The rear half of a patrol robot's head casing closes against a front half at an upright seam. It keeps rain off the camera drive.

Heights are from the seam's lower end; widths are from the neck's axis, which lies 1 mm ahead of this half's seam face.

- Seam outline, half width at height: 62 at 0, 110 at 10, 152 at 26, 169 at 43, 173 at 80, 169 at 129, 155 at 173, 126 at 201, 84 at 217, 40 at 223.
- Four posts with M3 threads end in the seam face: ±152 at 42 and ±102 at 196. Screws go in from behind.
- The front half's seam face lies 1 mm ahead of this one and carries foam 3 mm wide and 1.5 mm thick.
- Neck: 116 mm across, with 2 mm foam round it, up to 9 mm high.
- A fixed 38 mm stem leaves through the top while the head turns. A fixed felt ring round it, 42 mm inside and 54 mm outside, rubs on the top and keeps rain out.
- Mechanism and cables reach 95 mm behind the seam.
- Rain and sun; a 150 N push.
- 100 a year.

Deep screw wells with bosses inside a thin skin rule out vacuum forming, so this half is moulded in ABS and painted. At 100 a year the tool must be simple: everything draws straight back from the seam. The neck and stem openings are half circles in the seam, so they need no slides. The skin has 1° of draft and the bosses 0.6°.

The wall is 3 mm at the seam and thins to 2.7 mm at the back. Each screw sits at the bottom of a 7.5 mm well, on a 3 mm floor that bears directly on its post. The posts then take the clamping, not the skin. The bosses round the wells start at 11.6 mm and widen toward the back.

In plan the head is a rounded oval, 0.9 times as deep as it is wide. It reaches about 155 mm back and clears the mechanism. The neck opening is 118.8 mm, which squeezes the foam to 1.4 mm; the stem's is 42 mm, 2 mm clear all round.

The part in CadQuery (millimetres):

```python
"""Rear head shell. The seam's lower end lies at z = 1255 and the seam face at y = 0; +y is ahead, so the neck's axis stands at y = 1."""

import math
import cadquery as cq

WALL = 3
TAPE_GAP = 1.4
NECK_D = 116
NECK_TOP = 1264
HEAD_LINE = ((62, 1255), (110, 1265), (152, 1281), (169, 1298), (173, 1335), (169, 1384), (155, 1428), (126, 1456), (84, 1472), (40, 1478))
HEAD_DEPTH, HEAD_FULL = 0.9, 2.4  # depth to width
HEAD_DRAFT, BOSS_DRAFT = 1, 0.6
HEAD_SCREWS = ((102, 1451), (152, 1297))
HEAD_GAP = 1
HEAD_HOLE = 42
CUP_Z = 1481
CLEAR = {3: 3.4, 4: 4.5, 5: 5.5, 6: 6.6, 8: 9, 10: 10.5}
UP = (0, 0, 1)
BOTH = (-1, 1)


def half_loft(sections):
    """A loft through open curves, each closed by its chord."""
    wires = []
    for p in sections:
        curve = cq.Edge.makeSpline(p, parameters=list(range(len(p))))
        wires.append(cq.Wire.assembleEdges([curve, cq.Edge.makeLine(p[-1], p[0])]))
    return cq.Workplane(obj=cq.Solid.makeLoft(wires))


def head_line(wall):
    """Radius and height along the head's seam, so far under its skin."""
    line = cq.Edge.makeSpline([cq.Vector(r, z, 0) for r, z in HEAD_LINE])
    return [line.positionAt(i / 28) + cq.Vector(*UP).cross(line.tangentAt(i / 28)) * wall for i in range(29)]


def head_body(wall=0):
    """The rear half of the head, from its seam face at y = 0; with wall, the room inside it."""
    sections, past = [], 2 if wall else 0
    wide, middle, top = max(HEAD_LINE)[0], (HEAD_LINE[0][1] + HEAD_LINE[-1][1]) / 2, HEAD_LINE[-1][1]

    def drafted(x, y, z):
        lean = -y * math.tan(math.radians(HEAD_DRAFT))
        return cq.Vector(x - lean * x / wide, y, z - lean * (z - middle) / (top - middle))

    turns = [math.radians(past - (180 + 2 * past) * k / 16) for k in range(17)]
    for p in head_line(wall):
        reach = [p.x * (abs(math.cos(t)) ** HEAD_FULL + abs(math.sin(t)) ** HEAD_FULL) ** (-1 / HEAD_FULL) for t in turns]
        sections.append([drafted(r * math.cos(t), HEAD_DEPTH * r * math.sin(t), p.y) for r, t in zip(reach, turns)])
    return half_loft(sections)


def head_screws(y):
    return cq.Workplane("XZ", origin=(0, y, 0)).pushPoints([(sx * x, z) for x, z in HEAD_SCREWS for sx in BOTH])


def tapered(places, d):
    """Moulded bosses or their cores, which widen astern."""
    cone = cq.Solid.makeCone(d / 2, d / 2 + 150 * math.tan(math.radians(BOSS_DRAFT)), 150)
    return places.eachpoint(lambda loc: cone.moved(loc), useLocalCoordinates=True)


head_outside = head_body().cut(tapered(head_screws(-WALL), 7.5))
head_room = head_body(WALL).cut(tapered(head_screws(10), 11.4))  # bosses

shell = head_outside.cut(head_room)
shell = shell.cut(head_screws(0).circle(CLEAR[3] / 2).extrude(2 * WALL))
for z, d in ((NECK_TOP, NECK_D + 2 * TAPE_GAP), (CUP_Z, HEAD_HOLE)):
    shell = shell.cut(cq.Workplane("XY", origin=(0, HEAD_GAP, z)).circle(d / 2).extrude(-20))

result = shell
```
